Design the right-hand third of a small robot's deck, 20 a year, for a dry bench. It fills a strip 60 mm wide. Its top lies 28 mm above the bench, on feet 8 high. Measure x from the strip's middle and y from its front end.

- A 20 mm square upright stands at x 20, y 180. Its foot has an M5 thread, 14 deep. A jam can put 4.4 N m on this joint.
- Tie bars cross underneath at y 32 and 268, with M4 holes at x ±20.
- Feet sit at x 20, y 8 and 292.
- The work station has M4 holes at x 0, y 101 and 139, and must slide lengthwise for alignment.
- A driver box has M4 holes at x 0, y 221 and 277, and x -20, y 277.
- Leads with plugs come up at x -20, y 219, and need 8 mm clear inside a 0.5 mm sleeve.

Every neighbour sits on a line at x -20, 0 or 20, and one of them must slide. A 60 x 20 slotted profile in 6063-T6 has slots on exactly those lines, above and below, so it needs no tapped holes. It is sawn to 300 mm, which carries the feet at both ends.

Only two features are milled. The upright's bolt passes a 5.5 mm hole with a 9 mm counterbore, 6 deep from below. That leaves 14 mm under the head, so a 25 mm screw enters the upright by 11 of its 14 mm. The 4.4 N m, tipping about the upright's edge 10 mm from the bolt, pulls on it with 440 N, which is light for an M5.

The lead hole is 9.1 mm. A 9 mm sleeve with 0.5 mm walls fits it and leaves the 8 mm clear.

The model, in FreeCAD:

```python
"""Right base profile."""

import math

import FreeCAD as App
import Part
from FreeCAD import Vector

BACK = Vector(0, 1, 0)
CLEARANCE = {2: 2.4, 2.5: 2.9, 3: 3.4, 4: 4.5, 5: 5.5}
COUNTERBORE = {2: 4.2, 3: 6, 4: 8, 5: 9}


def row(count, pitch, middle=0):
    return [middle + pitch * (k - (count - 1) / 2) for k in range(count)]


GRID = 20  # slotted profile, series 5: 6 slot, 4.2 core
SLOT_MOUTH, SLOT_LIP, SLOT_WIDE, SLOT_DEEP = 6, 2, 12, 6
PROFILE_WEB, PROFILE_R, PROFILE_FILLET, CORE_D = 1.5, 1, 0.4, 4.2
BASE_CELLS, BASE_L = 3, 300
PORTAL_Y = 180
LEAD_HOLE = 9.1
RIGHT_LEAD_Y = 219
RIGHT_BOLT = Vector(GRID, PORTAL_Y, -GRID / 2)
RIGHT_LEAD_WAY = Vector(-GRID, RIGHT_LEAD_Y, -GRID / 2)


def outline(points):
    """A closed face in the XZ plane through points; the third number rounds that corner."""
    corners = [Vector(x, 0, z) for x, z, _ in points]
    arcs = []
    for k, corner in enumerate(corners):
        radius = points[k][2]
        a = (corners[k - 1] - corner).normalize()
        b = (corners[(k + 1) % len(corners)] - corner).normalize()
        half = a.getAngle(b) / 2
        reach = radius / math.tan(half)
        middle = corner + (a + b).normalize() * (radius / math.sin(half) - radius)
        arcs.append((corner + a * reach, middle, corner + b * reach))
    edges = []
    for k, arc in enumerate(arcs):
        edges.append(Part.LineSegment(arcs[k - 1][2], arc[0]).toShape())
        edges.append(Part.Arc(*arc).toShape())
    return Part.Face(Part.Wire(edges))


def mirrored(half):
    """A half outline, and its image across the second axis."""
    return half + [(-x, z) for x, z in reversed(half)]


def profile_outline(cells):
    """The outside of the profile, with its slots, counterclockwise from the top right corner."""
    mouth, wide, flank = SLOT_MOUTH / 2, SLOT_WIDE / 2, SLOT_DEEP - (SLOT_WIDE - SLOT_MOUTH) / 2
    t_slot = mirrored([(mouth, 0), (mouth, -SLOT_LIP), (wide, -SLOT_LIP), (wide, -flank), (mouth, -SLOT_DEEP)])
    w, h = cells * GRID / 2, GRID / 2
    # first corner of each side, its slots, and the cosine and sine of its turn
    sides = [
        ((w, h), [(x, h) for x in reversed(row(cells, GRID))], (1, 0)),
        ((-w, h), [(-w, 0)], (0, 1)),
        ((-w, -h), [(x, -h) for x in row(cells, GRID)], (-1, 0)),
        ((w, -h), [(w, 0)], (0, -1)),
    ]
    points = []
    for corner, slots, (c, s) in sides:
        points.append((*corner, PROFILE_R))
        for x, z in slots:
            points += [(x + c * u - s * v, z + s * u + c * v, PROFILE_FILLET) for u, v in t_slot]
    return outline(points)


def hollow_outline(middle):
    """The hollow between two cells."""
    neck, belly = GRID / 2 - SLOT_WIDE / 2 - PROFILE_WEB, SLOT_DEEP
    hollow = [(neck, GRID / 2 - SLOT_LIP), (neck, neck + belly - 2), (belly, neck + 0.5)]
    hollow += [(x, -z) for x, z in reversed(hollow)]
    return outline([(middle + x, z, PROFILE_FILLET) for x, z in mirrored(hollow)])


profile = profile_outline(BASE_CELLS).extrude(BACK * BASE_L)
for x in row(BASE_CELLS - 1, GRID):
    profile = profile.cut(hollow_outline(x).extrude(BACK * BASE_L))
for x in row(BASE_CELLS, GRID):
    profile = profile.cut(Part.makeCylinder(CORE_D / 2, BASE_L, Vector(x, 0, 0), BACK))

# holes from the underside
profile = profile.cut(Part.makeCylinder(CLEARANCE[5] / 2, GRID, RIGHT_BOLT))
profile = profile.cut(Part.makeCylinder(COUNTERBORE[5] / 2, SLOT_DEEP, RIGHT_BOLT))
profile = profile.cut(Part.makeCylinder(LEAD_HOLE / 2, GRID, RIGHT_LEAD_WAY))

result = profile.removeSplitter()
Part.show(result)
```
